Two male D-sub plugs of shell size B, one above the other, need a housing on the front of a rotary stage; their flanges are 53 × 12.6 mm, their shells 39.8 × 9.2 mm, their jack posts stand 47.04 mm apart, and each shell must be earthed through the housing. Zero is the middle of the mounting line on the stage's front face: M3 threads lie 24.1 mm to either side, 2.5 mm pins standing out 3 mm lie at 28.5 mm, the floor is 21.5 mm below, a cable window 34 mm wide opens from 4.5 to 17.5 mm below, and an earth tag up to 4.5 mm high sits 23 mm to the right and 9 mm above. Behind the flanges, solder cups reach back 10.3 mm and leads need loops 11 mm deep; technicians take the housing off with hand tools, and 300 are made a year.

Cups and loops need 21.3 mm behind the flanges. The room is 23.9 mm deep, and a 1.5 mm front wall makes the block 25.4 mm deep. It is 62.2 × 38.1 mm and clears the floor by 2.45 mm.

The plugs sit behind the wall, 20.4 mm apart, and only their shells come through cut-outs of 41.4 × 10.4 mm. The wall's inner face is masked when the block is anodised black, so both flanges touch bare metal. Serrated washers under the heads of the block's two screws bite through the anodising and carry the earth on to the stage, whose M3 threads must be bare.

Each plug has its own room, and the two join in the middle so that leads can cross. At the sides, lugs 7.2 mm high remain between the rooms. They take the pins and the screws, whose heads sink in 6 mm bores down to 6 mm of metal and are reached from the front. The walls beside these bores are only 0.6 mm, the thinnest place.

Milling from aluminium bar takes two set-ups, back and front, and no tooling.

CAD program (CadQuery, mm):

```python
"""Connector block."""

import math
import cadquery as cq

CLEARANCE = {2: 2.2, 2.5: 3, 3: 3.4, 4: 4.5}
DRILL_POINT = 140
SMALL_R = 3.2  # corners left by a 6 mm cutter
BLOCK_W = 62.2
BLOCK_H = 38.1
BLOCK_T = 25.4
BLOCK_FRONT = 1.5
BLOCK_ROOM = (58, 35)
LUG_X = 19.5
LUG_H = 7.2
BLOCK_SCREW_PITCH = 48.2
BLOCK_BORE = 6
BLOCK_GRIP = 6  # under the screws' heads
BLOCK_PIN_PITCH = 57
BLOCK_PIN_HOLE = 2.6
BLOCK_PIN_OUT = 3
ROW_PITCH = 20.4
CUT_OUT = (41.4, 10.4)
CUT_OUT_R = 1.6
DSUB_POST_PITCH = 47.04
POST_HOLE = 3.1
DSUB_Z = BLOCK_T - BLOCK_FRONT


def pair(pitch, y=0):
    return [(-pitch / 2, y), (pitch / 2, y)]


ROWS = (ROW_PITCH / 2, -ROW_PITCH / 2)  # power plug above, feedback plug below
POST_HOLES = [at for y in ROWS for at in pair(DSUB_POST_PITCH, y)]


def point_of(drill):
    return drill / 2 / math.tan(math.radians(DRILL_POINT / 2))


def blind_hole(drill, depth):
    """What a drill takes out above z = 0."""
    return (
        cq.Workplane("XZ")
        .polyline([(0, 0), (drill / 2, 0), (drill / 2, depth), (0, depth + point_of(drill))])
        .close()
        .revolve(360, (0, 0), (0, 1))
    )


row_h = (BLOCK_ROOM[1] - LUG_H) / 2

# a room behind each plug, joined between the two screw lugs
room = (
    cq.Workplane("XY")
    .rarray(1, row_h + LUG_H, 1, 2)
    .rect(BLOCK_ROOM[0], row_h)
    .extrude(DSUB_Z)
    .edges("|Z")
    .fillet(SMALL_R)
    .union(cq.Workplane("XY").box(2 * LUG_X, ROW_PITCH, DSUB_Z, centered=(True, True, False)))
)

# rear-mount cut-outs for D-sub shell B
cut_outs = (
    cq.Workplane("XY", origin=(0, 0, DSUB_Z))
    .rarray(1, ROW_PITCH, 1, 2)
    .rect(*CUT_OUT)
    .extrude(BLOCK_FRONT)
    .edges("|Z")
    .fillet(CUT_OUT_R)
)

block = (
    cq.Workplane("XY")
    .box(BLOCK_W, BLOCK_H, BLOCK_T, centered=(True, True, False))
    .cut(room)
    .cut(cut_outs)
    .faces(">Z")
    .workplane(origin=(0, 0, BLOCK_T))
    .pushPoints(POST_HOLES)
    .hole(POST_HOLE, BLOCK_FRONT)
    .pushPoints(pair(BLOCK_SCREW_PITCH))
    .cboreHole(CLEARANCE[3], BLOCK_BORE, BLOCK_T - BLOCK_GRIP)
)
for x, y in pair(BLOCK_PIN_PITCH):
    block = block.cut(blind_hole(BLOCK_PIN_HOLE, BLOCK_PIN_OUT + 1).translate((x, y, 0)))

result = block
```
